Three power leads leave a motor through a window in an iron casting. They need something there that keeps them off its edges and takes their pull before it reaches the plug below.

Datum: the window's centre, x along it and z across. The window is 26 x 16 with corner radii of 4.5. It is 3 deep down to a ledge 1 mm wide at each end. A flat-bottomed housing stands over it, with an open mouth of 44 x 18.5 through which the leads go on up. The gasket round that mouth runs flush with the window's edge at z = -8, so nothing may stand above the window's rim.

The leads are 3.2 mm in diameter and pass at x, z = -7.62, -3.5; 0, 0; and 7.62, 3.5. They are threaded before their plug is fitted. Some oil mist, up to 100 °C. One a motor, 1,500 a year.

At 1,500 a year a rubber mould is hard to justify for a flat plug with three holes. I cut it on a steel-rule die from 3 mm NBR sheet, which stands the oil. That thickness fills the window from ledge to rim and no more.

The outline is 26.3 x 16.3, so it is pressed in with 0.3 mm of grip each way and stays put without glue. The ledges stop it from being pushed down into the motor.

The holes are 3.0 mm for leads of 3.2. The rubber grips each lead all round, and takes a light tug before the plug does. No slits are needed, since the leads are threaded before the plug goes on. An uncut hole also holds better.

CAD program (build123d, mm):

```python
"""Lead grommet. Keeps the phase leads off the window's edges, and their pull off the plug.

The window's centre is at X = 0, Y = 13 here, and Y runs along the brief's z. Z = 0 is the face at the rim; Z points down to the ledges.
"""

from build123d import *

WINDOW_X, WINDOW_Z, WINDOW_R = (-13, 13), (5, 21), 4.5  # way for the phase leads and their plug
GROMMET_T = 3
GROMMET_GRIP = 0.3
LEAD_Z = (9.5, 13, 16.5)
PHASE_PITCH = 7.62
LEAD_D = 3.2
PHASE_X = [k * PHASE_PITCH for k in (-1, 0, 1)]


def window(longer, wider):
    with BuildSketch() as opening:
        with Locations((sum(WINDOW_X) / 2, sum(WINDOW_Z) / 2)):
            RectangleRounded(WINDOW_X[1] - WINDOW_X[0] + longer, WINDOW_Z[1] - WINDOW_Z[0] + wider, WINDOW_R + wider / 2)
    return opening.sketch


with BuildPart() as grommet:
    with BuildSketch():
        add(window(GROMMET_GRIP, GROMMET_GRIP))
        with Locations(list(zip(PHASE_X, LEAD_Z))):
            Circle((LEAD_D - 0.2) / 2, mode=Mode.SUBTRACT)
    extrude(amount=GROMMET_T)

result = grommet.part
```
